- A 20 litre spray tank of HDPE, 2.8 mm thick, needs a threaded filler neck on its flat roof. The roof has a 76 mm hole; its face is the datum.
- The cap has a 28 mm skirt with an internal trapezoidal thread: 6 mm pitch, 15° flanks, 87.8 mm across the crests and 92.8 mm across the roots. It closes on a flat seal of 93 × 78 mm.
- The cap's strap ends in an elastic ring, 91 mm bore and 8 mm high, which must stay on the neck when the cap is off.
- A 50 mm filling hose and a 30 mm strainer pass through.
- The joint must hold 0.05 bar and resist farm chemicals.
- The cap is opened many times a day with gloves.
- 1,000 tanks a year.

The neck must become one with an HDPE tank, so it is HDPE too and is spin-welded on. Injection moulding gives a clean thread and a flat sealing rim.

A 3 mm flange, 100 mm across, lies on the roof and gives the weld its area. A short spigot centres it in the 76 mm hole with 0.1 to 0.2 mm to spare all round. The narrowest bore is 71 mm, ample for the hose and strainer.

The thread is 92 mm over its crests on an 87 mm root, so it overlaps the cap's by 2.1 mm. It runs for 2.3 turns at 6 mm pitch, which is coarse enough for gloves. Two mould jaws form it from outside.

The neck is 54 mm high. The cap's skirt covers the upper half, and the strap's ring turns below it, held by the thread above. The wall tapers from 3.3 mm at the foot to 2.7 mm at the rim, so that the core draws out.

CAD program (CadQuery, mm):

```python
"""Filler neck. Spin-welded on the tank, with a moulded 92 x 6 thread; a piece of its own"""

import math
import cadquery as cq

FILLER_D = 76
NECK_D = 92
NECK_H = 54
NECK_PITCH = 6
NECK_ROOT_D = 87
THREAD_ROOT = 3
THREAD_FLANK = 15
THREAD_DROP = 24
NECK_TURNS = 2.3


def tan(a):
    return math.tan(math.radians(a))


def thread_ridge(root, crest, z, turns):
    """A right-hand trapezoidal thread that starts at height z on +x."""
    sunk = root + math.copysign(0.3, root - crest)
    half = lambda r: THREAD_ROOT / 2 - (r - root) * math.copysign(tan(THREAD_FLANK), crest - root)
    helix = cq.Wire.makeHelix(NECK_PITCH, NECK_PITCH * turns, root, center=cq.Vector(0, 0, z))
    return (
        cq.Workplane("XZ")
        .polyline([(r, z + way * half(r)) for r, way in ((sunk, -1), (crest, -1), (crest, 1), (sunk, 1))])
        .close()
        .sweep(cq.Workplane(obj=helix), isFrenet=True)
    )


r, spigot = NECK_ROOT_D / 2, FILLER_D / 2
neck = (
    cq.Workplane("XZ")
    .polyline([
        (spigot - 2.4, -3),
        (spigot - 0.2, -3),
        (spigot - 0.1, 0),
        (NECK_D / 2 + 4, 0),
        (NECK_D / 2 + 3.95, 3),
        (r, 3),
        (r, NECK_H),
        (r - 2.7, NECK_H),
        (r - 3.3, 3),
        (spigot - 2.3, 3),
    ])
    .close()
    .revolve(360, (0, 0, 0), (0, 1, 0))
    .union(thread_ridge(r, NECK_D / 2, NECK_H - THREAD_DROP, NECK_TURNS))
)

result = neck
```
